Job: spread the pull of a moulded nylon body onto four screws, and give a knee cushion a firm back. It belongs to a transfer aid that drivers lift into vans, so grams count.

Heights are from the floor, widths from the midline. The plate lies on the flat face of a recess. The recess's sides are 111 out at height 325 and 113 at height 480. Its roof is an arc of radius 265 about a point 737 up. An 8 mm radius runs round the edge of the face.

The M8 screws are at 84 either side, heights 385 and 455, with 16 mm washers; steel spacers, 16 outside and 11.5 in the bore, stand behind the plate. The cushion starts at 318 and is held by two strips of tape, 130 × 25, at heights 345 and 440.

The user pulls the body rearward with 500 N at height 926. Build 300 a year.

The pull tips the body rearward, so its wall presses hardest on the plate near the roof. The plate should therefore reach as high as the recess allows. Its upper edge is an arc about the same point as the roof, of radius 277. It stays 12 from the roof, clear of the 8 mm radius, and the plate lies flat.

It is 200 wide, which clears the radius at the sides by about 3, and starts at 325, so the cushion hides its lower edge. The corners are rounded to 12.

I take 5 mm aluminium 5052-H32. The plate weighs 0.37 kg; steel of the same thickness would weigh 1.1. It is laser-cut flat and tumbled, which breaks the edges, and needs no bend or machining.

The holes are 9, for 0.5 of play round the screws, and, with the spacers centred, their rims bear fully around them. Both strips of tape find flat metal clear of the screws.

CAD program (OpenSCAD, mm):

```openscad
// Knee plate. It lies on the recess's flat face up to 12 from the roof, and takes the pull on the body to the four screws.
// It is drawn lying down: x is across from the midline, y is the height from the floor, and z = 0 is its back.

$fn = 96;

RING_R = 265;
RING_Z = 737;
KNEE_BOLTS = [for (z = [385, 455], x = [-84, 84]) [x, z]];
PLATE_T = 5;
PLATE_X = 100;
PLATE_LOW = 325;
PLATE_ARC = RING_R + 12;  // its upper edge runs 12 below the recess's roof
PLATE_R = 12;
PLATE_HOLE = 9;

// A face in the front view whose upper edge is an arc about the same point as the recess's roof.
module under_the_u(half, low, arc, corner) {
    offset(r = corner) offset(delta = -corner)
        difference() {
            translate([-half, low]) square([2 * half, RING_Z - low]);
            translate([0, RING_Z]) circle(r = arc, $fn = 360);
        }
}

linear_extrude(height = PLATE_T)
    difference() {
        under_the_u(PLATE_X, PLATE_LOW, PLATE_ARC, PLATE_R);
        for (bolt = KNEE_BOLTS)
            translate(bolt) circle(d = PLATE_HOLE);
    }
```
